This base shell of a desktop dart turret hides the pan drive and carries all above it. Datum: desk plane z = 0 and the pan axis; +y is the rear.
- A 10 mm shaft turns freely through the top; the arm on it starts at z = 78.
- The bearing bridge hangs from M3 screws at radius 28, at 36, 144 and 270°. Its nests, 9.6 wide, seat at z = 51.3. The drive reaches z = 71. Load: 2.1 N m.
- A floor plate, 142.8 x 3, lies from z = 0.6, with five M3 screws at radius 65.5, the first at 54°, and a 6.6 notch at +y.
- Five white strips, 11.4 x 53.6; backs at radius 84.9 at z = 10.3 and 64.3, and 72.3 from 28.5 to 49.4.
- Five rubber feet, 10 x 2.
- Eight M3 brass inserts, 4 x 5, melted in, take the screws of the bridge and the floor plate.
- A USB plug, 15 x 7.4 with its corners rounded to 2, passes the top and leaves at the rear near z = 19. Two servo leads, each of three 1.2 mm wires, pass the top beside its cable.
- Inside a 200 mm circle, black, sentry look. 100 a year.

At 100 a year a mould can't pay, so this is one PLA filament print, made deck down. The deck comes out smooth and has no seam. Ribs and buttress toes then lean out at 42 degrees from vertical or less, and need no support.

The drive ends at z = 71, so the 3 mm deck has its underside at 72 and its top at 75, 3 below the arm. Three bosses, 9 across, reach down to the bridge. Of 2.1 N m at radius 28, one boss takes about 50 N, or 1 MPa. A 2.4 rib ties each to the wall.

Five buttresses hold the white strips in waisted pockets and carry the feet at radius 80. Fourteen ribs fill the bays; the fifteenth gives way to the 18 mm outlet. The shaft has a 13 mm hole. Beside it a 16.5 mm hole with broken edges passes the plug. A key at the rear fits the floor plate's notch.

CAD program (CadQuery, mm):

```python
"""Drum."""

from math import cos, hypot, radians, sin
import cadquery as cq

SLIDE = 0.2  # play a side where prints slide or nest
LEAD = 0.4  # lead-in chamfers
INSERT_BORE = 3.92
INSERT_HOLE = 7
BASE_Z, DECK_Z, SHOULDER_Z = 0.6, 75, 65
DRUM_R, DECK_R, DRUM_WALL, SHOULDER_BLEND, ROOT_BLEND = 73.5, 62.7, 3, 6, 2
BUTTRESSES, BUTTRESS_ANGLE = 5, 54
TIP_R, TIP_W, WAIST_R, BUTTRESS_W = 90, 16.8, 77.4, 30.8
TOE_Z, WAIST_Z0, WAIST_Z1, LOBE_Z = 10.3, 28.5, 49.4, 64.3
WINDOW_W, WHITE_SET, WHITE_T = 11.8, 2.7, 2.4
PANEL_DEPTH = 1
LOBE_PANEL = [(2.6, 73), (12.6, 73), (12.6, 65), (2.6, 54.8)]
TOE_PANEL = [(2.6, 2.4), (12.6, 2.4), (12.6, 9.6), (2.6, 22)]
LOBE_LINES = (72.5, 65.5, 58.5, 51.5)
RIB_R, RIB_ROOT_W, RIB_TIP_W, RIB_STEP, RIB_BLEND = 85.5, 10.6, 6.4, 13.7, 1.2
RIB_Z = (3.7, 14.5, 48.5, 62)
DECK_RINGS, ORNAMENT_DEPTH = ((32.5, 38.5), (55.5, 58.3)), 1
TRIANGLES, TRIANGLE_R0, TRIANGLE_R1, TRIANGLE_W, TRIANGLE_ANGLE = 12, 42.4, 53, 11.8, 18
POST_HOLE_D, CABLE_HOLE_D, CABLE_HOLE_R, CABLE_HOLE_ANGLE = 13, 16.5, 18.5, 108
OUTLET_D, OUTLET_Z, OUTLET_ANGLE = 18, 19, 90
FOOT_D, FOOT_T, FOOT_R = 10, 2, 80  # rubber feet
FLOOR_T, FLOOR_R, FLOOR_SCREW_R, FLOOR_BOSS_D, FLOOR_KEY_W = 3, 71.4, 65.5, 10, 6
FLOOR_Z = BASE_Z + FLOOR_T
BRIDGE_Z = 46.5
BRIDGE_T = 6
BRIDGE_NEST = 1.2
HANGER_R = 28
HANGER_D = 9
HANGER_ANGLES = (36, 144, 270)
HANGER_RIB_T = 2.4
HANGER_Z = BRIDGE_Z + BRIDGE_T - BRIDGE_NEST


def polar(r, angle):
    return r * cos(radians(angle)), r * sin(radians(angle))


def turned(part, angle):
    """A part turned about the drum's axis."""
    return part.rotate((0, 0, 0), (0, 0, 1), angle)


def waist_outline(back):
    """A buttress's waisted front in radius and height, set back by so much."""
    return [(TIP_R - back, TOE_Z), (WAIST_R - back, WAIST_Z0), (WAIST_R - back, WAIST_Z1), (TIP_R - back, LOBE_Z)]


def shoulder_scoop():
    """What is taken off the drum's edge between two buttresses."""
    slope = (DRUM_R - DECK_R) / (DECK_Z - SHOULDER_Z)
    half = 180 / BUTTRESSES
    scoop = (
        cq.Workplane("XZ")
        .polyline([(DECK_R - 8 * slope, DECK_Z + 8), (DRUM_R + 8 * slope, SHOULDER_Z - 8), (110, SHOULDER_Z - 8), (110, 100), (DECK_R - 8 * slope, 100)])
        .close()
        .revolve(2 * half, (0, 0), (0, 1))
    )
    scoop = turned(scoop, -half)
    slab = cq.Workplane("XY").box(120, BUTTRESS_W, 120, centered=(False, True, False))
    for angle in (-half, half):
        scoop = scoop.cut(turned(slab, angle))
    return scoop.faces("%CONE").edges("not %CIRCLE").fillet(SHOULDER_BLEND)


def rib():
    rise = (RIB_Z[3] - RIB_Z[2]) / (RIB_R - DRUM_R)
    side = (
        cq.Workplane("XZ")
        .polyline([(DRUM_R - 1, RIB_Z[0] - 0.9), (RIB_R, RIB_Z[1]), (RIB_R, RIB_Z[2]), (DRUM_R - 1, RIB_Z[3] + rise)])
        .close()
        .extrude(RIB_ROOT_W, both=True)
        .edges("|Y")
        .edges(">X")
        .fillet(8)
    )
    wedge = (
        cq.Workplane("XY")
        .polyline([(DRUM_R - 1, -RIB_ROOT_W / 2 - 0.15), (RIB_R + 0.5, -RIB_TIP_W / 2 + 0.1), (RIB_R + 0.5, RIB_TIP_W / 2 - 0.1), (DRUM_R - 1, RIB_ROOT_W / 2 + 0.15)])
        .close()
        .extrude(DECK_Z)
    )
    plan = (
        cq.Workplane("XY")
        .circle(DRUM_R - 0.1)
        .extrude(DECK_Z)
        .union(wedge)
        .edges("|Z")
        .filter(lambda e: 0 < e.Center().x < DRUM_R and abs(e.Center().y) > RIB_TIP_W / 2)
        .fillet(RIB_BLEND)
    )
    return side.intersect(plan)


def buttress_cuts():
    """Waist, window, side panels and lines of one buttress."""
    cuts = (
        cq.Workplane("XZ")
        .polyline([*waist_outline(0), (TIP_R + 2, LOBE_Z), (TIP_R + 2, TOE_Z)])
        .close()
        .extrude(BUTTRESS_W / 2 + 1, both=True)
    )
    window = (
        cq.Workplane("XZ")
        .polyline([*waist_outline(WHITE_SET + WHITE_T), (TIP_R + 1, LOBE_Z), (TIP_R + 1, TOE_Z)])
        .close()
        .extrude(WINDOW_W / 2, both=True)
    )
    cuts = cuts.union(window)
    run, fall = TIP_R - WAIST_R, (BUTTRESS_W - TIP_W) / 2
    cheek = cq.Plane(origin=(WAIST_R, BUTTRESS_W / 2, 0), xDir=(run, -fall, 0), normal=(-fall, -run, 0))
    for points in (LOBE_PANEL, TOE_PANEL):
        panel = cq.Workplane(cheek).polyline(points).close().extrude(PANEL_DEPTH, taper=30)
        cuts = cuts.union(panel).union(panel.mirror("XZ"))
    line = cq.Workplane("XY").box(WAIST_R - DRUM_R - 0.6, 0.9, 0.9).rotate((0, 0, 0), (1, 0, 0), 45)
    for s in (-1, 1):
        for z in LOBE_LINES:
            cuts = cuts.union(line.translate(((DRUM_R + WAIST_R) / 2 - 0.5, s * BUTTRESS_W / 2, z)))
    return cuts


def floor_boss():
    boss = (
        cq.Workplane("XY", origin=(0, 0, FLOOR_Z))
        .moveTo(FLOOR_SCREW_R, -FLOOR_BOSS_D / 2)
        .lineTo(DRUM_R - 2, -FLOOR_BOSS_D / 2)
        .lineTo(DRUM_R - 2, FLOOR_BOSS_D / 2)
        .lineTo(FLOOR_SCREW_R, FLOOR_BOSS_D / 2)
        .threePointArc((FLOOR_SCREW_R - FLOOR_BOSS_D / 2, 0), (FLOOR_SCREW_R, -FLOOR_BOSS_D / 2))
        .close()
        .extrude(22)
    )
    slope = (
        cq.Workplane("XZ")
        .polyline([(FLOOR_SCREW_R - 6, FLOOR_Z + 6), (FLOOR_SCREW_R + 10, FLOOR_Z + 23), (FLOOR_SCREW_R - 6, FLOOR_Z + 23)])
        .close()
        .extrude(FLOOR_BOSS_D, both=True)
    )
    return boss.cut(slope)


def hanger():
    """A boss under the deck for the bearing bridge, with its rib to the wall."""
    foot, roof = HANGER_Z + BRIDGE_NEST + 0.3, DECK_Z - DRUM_WALL
    web = (
        cq.Workplane("XZ")
        .polyline([(HANGER_R, foot), (DRUM_R - 2, foot), (DRUM_R - 2, SHOULDER_Z - 1), (DECK_R - 1, roof + 0.5), (HANGER_R, roof + 0.5)])
        .close()
        .extrude(HANGER_RIB_T / 2, both=True)
    )
    bottom = cq.Workplane("XY", origin=(HANGER_R, 0, HANGER_Z))
    boss = bottom.circle(HANGER_D / 2).extrude(roof + 0.5 - HANGER_Z).faces("<Z").edges().chamfer(LEAD)
    bore = cq.Workplane("XY", origin=(HANGER_R, 0, HANGER_Z)).circle(INSERT_BORE / 2).extrude(INSERT_HOLE)
    return boss.union(web).cut(bore)


scoop, one_rib, cuts, boss, one_hanger = shoulder_scoop(), rib(), buttress_cuts(), floor_boss(), hanger()
bay = BUTTRESS_ANGLE + 180 / BUTTRESSES
turns = [k * 360 / BUTTRESSES for k in range(BUTTRESSES)]
ribs = [bay + k * 360 / BUTTRESSES + j * RIB_STEP for k in range(BUTTRESSES) for j in (-1, 0, 1)]

buttress = (
    cq.Workplane("XY", origin=(0, 0, BASE_Z))
    .polyline([(DECK_R - 5, -BUTTRESS_W / 2), (WAIST_R, -BUTTRESS_W / 2), (TIP_R, -TIP_W / 2), (TIP_R, TIP_W / 2), (WAIST_R, BUTTRESS_W / 2), (DECK_R - 5, BUTTRESS_W / 2)])
    .close()
    .extrude(DECK_Z - BASE_Z)
)
drum = cq.Workplane("XY", origin=(0, 0, BASE_Z)).circle(DRUM_R).extrude(DECK_Z - BASE_Z)
for turn in turns:
    drum = drum.union(turned(buttress, turn))
drum = (
    drum.edges("|Z")
    .filter(lambda e: hypot(e.Center().x, e.Center().y) < DRUM_R + 0.1)
    .fillet(ROOT_BLEND)
)
drum = turned(drum, BUTTRESS_ANGLE)
for turn in turns:
    drum = drum.cut(turned(scoop, bay + turn))
for turn in turns:
    drum = drum.cut(turned(cuts, BUTTRESS_ANGLE + turn))
for a in ribs:
    if a != OUTLET_ANGLE:
        drum = drum.union(turned(one_rib, a))

# Deck ornament
for inner, outer in DECK_RINGS:
    drum = drum.cut(cq.Workplane("XY", origin=(0, 0, DECK_Z)).circle(outer).circle(inner).extrude(-ORNAMENT_DEPTH))
triangle = (
    cq.Workplane("XY", origin=(0, 0, DECK_Z))
    .polyline([(TRIANGLE_R0, -TRIANGLE_W / 2), (TRIANGLE_R1, 0), (TRIANGLE_R0, TRIANGLE_W / 2)])
    .close()
    .extrude(-ORNAMENT_DEPTH)
)
for k in range(TRIANGLES):
    drum = drum.cut(turned(triangle, TRIANGLE_ANGLE + k * 360 / TRIANGLES))

# Room, floor recess, its key and bosses
inside, recess = DRUM_R - DRUM_WALL, FLOOR_R + 0.3
room = (
    cq.Workplane("XZ")
    .polyline([(0, BASE_Z), (recess + LEAD, BASE_Z), (recess, BASE_Z + LEAD), (recess, FLOOR_Z), (inside, FLOOR_Z), (inside, SHOULDER_Z - 1.3),
               (DECK_R - 1.2, DECK_Z - DRUM_WALL), (0, DECK_Z - DRUM_WALL)])
    .close()
    .revolve(360, (0, 0), (0, 1))
)
key = cq.Workplane("XY", origin=(-FLOOR_KEY_W / 2, inside - 0.1, BASE_Z)).box(FLOOR_KEY_W, recess - inside + 0.7, FLOOR_T, centered=False)
drum = drum.cut(room).union(key)
for a in HANGER_ANGLES:
    drum = drum.union(turned(one_hanger, a))
screw_bore = cq.Workplane("XY", origin=(FLOOR_SCREW_R, 0, FLOOR_Z)).circle(INSERT_BORE / 2).extrude(INSERT_HOLE)
foot = cq.Workplane("XY", origin=(FOOT_R, 0, 0)).circle(FOOT_D / 2 + SLIDE).extrude(FOOT_T)
for turn in turns:
    angle = BUTTRESS_ANGLE + turn
    drum = drum.union(turned(boss, angle)).cut(turned(screw_bore, angle)).cut(turned(foot, angle))

# Post hole, cable hole, outlet
post_hole = cq.Workplane("XY", origin=(0, 0, DECK_Z)).circle(POST_HOLE_D / 2).extrude(-DRUM_WALL)
roof, cable_r = DECK_Z - DRUM_WALL, CABLE_HOLE_D / 2
cable_hole = (  # broken edges, since the leads slide here
    cq.Workplane("XZ", origin=(*polar(CABLE_HOLE_R, CABLE_HOLE_ANGLE), 0))
    .polyline([(0, roof), (cable_r + LEAD, roof), (cable_r, roof + LEAD), (cable_r, DECK_Z - LEAD), (cable_r + LEAD, DECK_Z), (0, DECK_Z)])
    .close()
    .revolve(360, (0, 0), (0, 1))
)
outlet = cq.Workplane("XZ", origin=(*polar(DRUM_R - 2, OUTLET_ANGLE), OUTLET_Z)).circle(OUTLET_D / 2).extrude(4, both=True)
drum = drum.cut(post_hole).cut(cable_hole).cut(outlet)

result = drum
```
